The matching network of a 1,000 W plasma machine needs an air-cored inductor of 1.1 µH, within 10%, for 30 A at 13.56 MHz. Two M4 screws hold it and connect it. Their seats lie in one plane, 42 mm above an earthed wall; from the first screw, the second is 69 mm along the wall and 60 mm across, to the right and up as seen from the cover. An earthed cover lies 96 mm above the seats. A fan draws air past at about 1 m/s, and nothing else supports the part. One is used in each of 40 machines a year.

The coil must carry itself between two screws, so I wind it from solid 6 mm copper wire. Five turns at a pitch of 13.8 mm cover the 69 mm between the screws. With a mean diameter of 68 mm, the inductance is 34² × 5² / (229 × 34 + 254 × 69) = 1.14 µH. It stays 24 mm clear of the cover.

At this frequency the current runs in a skin of about 18 µm, so the wire's surface counts. That gives some 0.06 ohm for a straight wire. The neighbouring turns crowd the current and can raise this by half, to 0.09 ohm, which makes about 80 W at 30 A. At some 40 W/m²K in the fan's draught, the wire's 0.021 m² sheds that at about 95 K over the air, which copper and silver bear. Gaps of 7.8 mm between the turns let the air through, and silver plating keeps the surface conducting.

The ends run off straight, 30 mm to either side, which makes up the 60 mm across. Each is hammered to a lug 11.8 × 2.4 mm, nearly the wire's own section, and drilled 4.5 mm. So the coil needs no soldered terminals.

The model, in CadQuery:

```python
"""Coil.

The origin is the middle of the coil. z runs along its axis from the first screw to the second, y runs across,
and +x points at the wall: the lugs' seats lie at x = 35.2.
"""

import cadquery as cq

COIL_D, COIL_WIRE, COIL_TURNS, COIL_PITCH, COIL_LEAD, COIL_FLAT = 68, 6, 5, 13.8, 30, 2.4
COIL_LUG, COIL_TIP = 19, 7  # the flattened length, and how far it runs past the hole
CLEAR = {3: 3.4, 4: 4.5, 5: 5.5, 8: 9}
X = cq.Vector(1, 0, 0)
Y = cq.Vector(0, 1, 0)


def make_coil():
    height, full = COIL_TURNS * COIL_PITCH, COIL_LEAD + COIL_TIP - COIL_LUG - 1.2 * COIL_WIRE

    # along z from the last turn, its end hammered flat and drilled
    r, end = COIL_FLAT / 2, 11.8 / 2
    flat = (
        cq.Workplane("XY", origin=(0, 0, COIL_LEAD + COIL_TIP - COIL_LUG))
        .moveTo(r, r - end)
        .lineTo(r, end - r)
        .threePointArc((0, end), (-r, end - r))
        .lineTo(-r, r - end)
        .threePointArc((0, -end), (r, r - end))
        .close()
    )
    neck = cq.Solid.makeLoft(
        [cq.Wire.makeCircle(COIL_WIRE / 2, cq.Vector(0, 0, full), cq.Vector(0, 0, 1)), flat.val()]
    )
    hole = cq.Workplane("YZ", origin=(0, 0, COIL_LEAD)).circle(CLEAR[4] / 2).extrude(3, both=True)
    lead = (
        cq.Workplane("XY")
        .circle(COIL_WIRE / 2)
        .extrude(full)
        .union(cq.Workplane(obj=neck))
        .union(flat.extrude(COIL_LUG))
        .cut(hole)
    )

    path = cq.Wire.makeHelix(COIL_PITCH, height, COIL_D / 2, center=cq.Vector(0, 0, -height / 2))
    first = cq.Vector(COIL_D / 2, 0, -height / 2)
    last = cq.Vector(COIL_D / 2, 0, height / 2)
    coil = (
        cq.Workplane(cq.Plane(first, X, Y))
        .circle(COIL_WIRE / 2)
        .sweep(cq.Workplane(obj=path), isFrenet=True)
    )
    for point, way in ((first, Y * -1), (last, Y)):
        place = cq.Location(cq.Plane(point, X, way))
        coil = coil.union(cq.Workplane(obj=lead.val().moved(place)))
    return coil


result = make_coil()
```
